A vibrating track, 1.9 kg with its load, is carried by two equal springs, one at each end of its drive, both leaning 13° from the vertical. Each spring joins a fixed lower block to the moving upper block. 40 springs are needed a year.

Measured along the spring from the lower screws:
- Lower block: two M5 threads, 20 mm apart across the spring. Its flat face backs the spring up to 18 mm.
- Upper block: two M5 threads, also 20 mm apart, at 75.4 mm. Its face backs the spring down to 8.2 mm below them.
- Outer clamps reach 7 mm either side of each screw pair.
- The blocks are 60 and 57 mm wide.
- Motion: ±0.3 mm square to the spring, without end.
- Wanted natural frequency: 45 to 50 Hz.

Frequency sets the section. As the track swings, one spring bends over the lower block's edge with about 50 mm free, and the other has about 60 mm; they change roles each half stroke. A strip 40 mm wide and 1.2 mm thick has I = 5.76 mm⁴. With 12EI/L³ the two give 111 + 65 = 176 N/mm, and 1.9 kg on that rings at about 48 Hz.

Bending stress at the clamp is 3Etδ/L² = 3 x 206,000 x 1.2 x 0.3 / 50.5² = 87 MPa, low for hard spring steel that must run for ever.

The strip is laser-cut from ready-hardened stock, so it needs no heat treatment. It is 89.4 mm long, ending flush with the clamps, with 5.5 mm holes. Tumbling takes the burr off the edges, where a fatigue crack would start, and blackening adds almost no thickness under the clamps.

CAD program (CadQuery, mm):

```python
"""Nut linear leaf."""

import math
import cadquery as cq


def cos(degrees):
    return math.cos(math.radians(degrees))


def grid(us, vs):
    return [(u, v) for u in us for v in vs]


def both(size, middle=0):
    return middle - size, middle + size


CLEARANCE = {3: 3.4, 4: 4.5, 5: 5.5, 6: 6.6, 8: 9, 10: 11, 12: 13.5}
LINEAR_LEAN = 13
NUT_LINEAR_SIZES = dict(m=5, foot_t=13, mass_top=48, carrier=(96, 112), leaf_w=40, leaf_t=1.2, clamp_h=14)


def leaf_heights(size):
    return (size["foot_t"] + size["mass_top"]) / 2, sum(size["carrier"]) / 2


def leaf_pitch(size):
    return (leaf_heights(size)[1] - leaf_heights(size)[0]) / cos(LINEAR_LEAN)


def linear_strip(size, ends, thickness):
    """A leaf with a pair of holes at each of ends, or its clamp."""
    return (
        cq.Workplane("XY")
        .center(0, (ends[0] + ends[-1]) / 2)
        .rect(size["leaf_w"], ends[-1] - ends[0] + size["clamp_h"])
        .extrude(thickness)
        .edges("|Z")
        .fillet(1.5)
        .copyWorkplane(cq.Workplane("XY"))
        .pushPoints(grid(both(size["leaf_w"] / 4), ends))
        .circle(CLEARANCE[size["m"]] / 2)
        .cutBlind(thickness)
    )


def make_nut_linear_leaf():
    return linear_strip(NUT_LINEAR_SIZES, (0, leaf_pitch(NUT_LINEAR_SIZES)), NUT_LINEAR_SIZES["leaf_t"])


result = make_nut_linear_leaf()
```
